Small parts jump about on a shaken tray, and the operator's hands and fixtures are right in front of it. We want a strip along the tray's front edge that covers the joint between tray floor and rim and gives a slight lip.

The rim is 308 mm long. Heights are from the top plate that the tray floor lies on: floor 0 to 4 mm, rim 4 to 10 mm, both flush at the front. The rim's front edge has M3 threads 7 mm up, at 44 and 132 mm either side of the middle. The top plate reaches 7 mm further forward, and nothing may rub on it. The strip rides with the tray: up to 5 mm up and down, and to 100 Hz at smaller strokes, never faster than 500 mm/s, so keep it light. A vacuum nozzle works just behind it; stay below 15 mm. 200 a year. It is in plain sight, next to black parts.

A flat strip does this job, laser-cut from 2 mm 5052 sheet and anodised black to match. It weighs about 19 g, which the tray hardly notices.

Its length is the rim's 308 mm. The lower edge stops 0.5 mm above the top plate, so it can't rub or buzz there but still covers the joint at 4 mm. The upper edge stands at 12 mm, 2 mm above the rim: a small lip for parts that slide forward, and still under the nozzle's limit.

Four 3.4 mm holes match the rim's threads. They are 88 mm apart, which keeps a thin strip from slapping between screws at 100 Hz. The corners are rounded by 1 mm for the operator's hands. That alone would leave the long edges, the raised lip among them, as sharp as the laser cuts them. So all cut edges are deburred on both faces, by 0.2 to 0.3 mm, before anodising; the program draws 0.25 mm.

CAD program (build123d, mm):

```python
"""Front strip, drawn flat: x runs along the rim, y is the height, with the top plate's upper face at y = 114, and z points forward from the rim's front edge."""

from functools import cache
from build123d import *

def rectangle(x0, x1, y0, y1, r=0):
    return [(x0, y0, r), (x1, y0, r), (x1, y1, r), (x0, y1, r)]


CLEAR = {2.5: 2.9, 3: 3.4, 4: 4.5, 5: 5.5, 6: 6.6}  # ISO 273 medium clearance holes
COVER_T = 2
TOP_Z1 = 114
RIM_L = 308
FLOOR_T = 4
RIM_T = 6
FLOOR_TOP = TOP_Z1 + FLOOR_T
RIM_MID = FLOOR_TOP + RIM_T / 2
STRIP_SCREWS = (-132, -44, 44, 132)
STRIP_Z0 = 114.5
STRIP_Z1 = 126
CUT = Mode.SUBTRACT


def level(z):
    return Plane.XY.offset(z)


def outline(corners, plane=Plane.XY):
    """A sketch through corners (x, y) or (x, y, radius)."""
    with BuildSketch(plane) as s:
        Polygon(*[c[:2] for c in corners], align=None)
        for x, y, *r in corners:
            if r and r[0]:
                fillet(s.vertices().sort_by_distance((x, y, 0))[0], r[0])
    return s.sketch


def prism(corners, plane, height, mode=Mode.ADD):
    extrude(outline(corners, plane), amount=height, dir=plane.z_dir, mode=mode)


def block(x0, x1, y0, y1, z0, z1, r=0, mode=Mode.ADD):
    prism(rectangle(x0, x1, y0, y1, r), level(z0), z1 - z0, mode)


def rounds(plane, points, d, height, mode=Mode.ADD):
    """Round bosses that stand on the plane; a negative height goes behind it."""
    with BuildSketch(plane) as s:
        with Locations(*points):
            Circle(d / 2)
    extrude(s.sketch, amount=height, dir=plane.z_dir, mode=mode)


def holes(plane, points, d, depth):
    """Holes that go behind the plane; a negative depth goes before it."""
    rounds(plane, points, d, -depth, CUT)


@cache
def make_front_strip():
    with BuildPart() as p:
        block(-RIM_L / 2, RIM_L / 2, STRIP_Z0, STRIP_Z1, 0, COVER_T, 1)
        holes(level(COVER_T), [(x, RIM_MID) for x in STRIP_SCREWS], CLEAR[3], COVER_T)
        for face in (0, -1):  # all cut edges, back and front, are deburred by 0.2 to 0.3 before anodising
            chamfer(p.edges().group_by(Axis.Z)[face], 0.25)
    return p.part


result = make_front_strip()
```
